This part closes the top of a lidar slot across the front of a mobile robot's base, and ties the panel above the slot to its supports.

- Datum: base centre on the floor, y back, z up.
- Underside at z = 206. The lidar's top is at 200.4.
- The front panel is 1.9 mm aluminium. Its inside faces lie at x = ±258.1 and y = -303.1, with corners of 54.1 mm radius. It is to be joined to this part all along.
- The space ends behind at y = -164. The slot's back wall, of 2.28 mm aluminium, comes up to the underside from y = -166.6 to -164.3 and is to be welded to it.
- Two hollow posts of 22 mm pass through at x = ±52, y = -228 and end at z = 213.3. One brings up the camera's cable.
- A bracket with a 62 g camera stands on top near y = -279, and is welded on.
- Indoors, 100 a year.

Nothing in the brief asks for a third dimension, so the roof is one flat laser-cut plate of 5052-H32, 516.1 mm wide and 138.8 mm deep. It stays 0.05 mm inside the front panel on each side and follows its corners at 54.1 mm radius. With so small a gap the plate acts as the jig that holds the panel's shape while the two are welded.

The sheet is 2.28 mm thick. That is close to the panel's 1.9 mm, so both edges take the welding heat alike. The thickness goes upward from the underside, so the lidar keeps its 5.6 mm of air whatever the sheet.

Two holes of 22.2 mm let the posts through for a weld on top. There is no other opening: the camera's cable can come up inside a post, and a closed plate keeps stray light and dust off the lidar. It is powder-coated black with the welded front.

CAD program (FreeCAD, mm):

```python
"""Slot roof."""

import math
import FreeCAD as App
import Part
from FreeCAD import Vector

UP = Vector(0, 0, 1)
BASE = (520, 610)
BASE_R = 56
BASE_SHEET = 1.9
FASCIA_END = -164
SLOT = (154, 206)
SHELF = 2.28
SHEET_GAP = 0.3
SLOT_POST = (52, -228, 22)


def disc(diameter, centre):
    return Part.Face(Part.Wire(Part.Circle(centre, UP, diameter / 2).toShape()))


def shelf_outline(z, back):
    """Inside the fascia, with the holes for the posts."""
    x, y, post = SLOT_POST
    half, front, corner = BASE[0] / 2 - BASE_SHEET - 0.05, BASE_SHEET + 0.05 - BASE[1] / 2, BASE_R - BASE_SHEET
    mid = corner * (1 - math.sqrt(0.5))
    back_right = Vector(half, back, z)
    back_left = Vector(-half, back, z)
    left = Vector(-half, front + corner, z)
    front_left = Vector(-half + corner, front, z)
    front_right = Vector(half - corner, front, z)
    right = Vector(half, front + corner, z)
    outline = Part.Wire([
        Part.LineSegment(back_right, back_left).toShape(),
        Part.LineSegment(back_left, left).toShape(),
        Part.Arc(left, Vector(-half + mid, front + mid, z), front_left).toShape(),
        Part.LineSegment(front_left, front_right).toShape(),
        Part.Arc(front_right, Vector(half - mid, front + mid, z), right).toShape(),
        Part.LineSegment(right, back_right).toShape(),
    ])
    holes = [disc(post + 0.2, Vector(side * x, y, z)) for side in (1, -1)]
    return Part.Face(outline).cut(holes).Faces[0]


def make_slot_roof():
    return shelf_outline(SLOT[1], FASCIA_END - SHEET_GAP).extrude(UP * SHELF)


result = make_slot_roof()
Part.show(result)
```
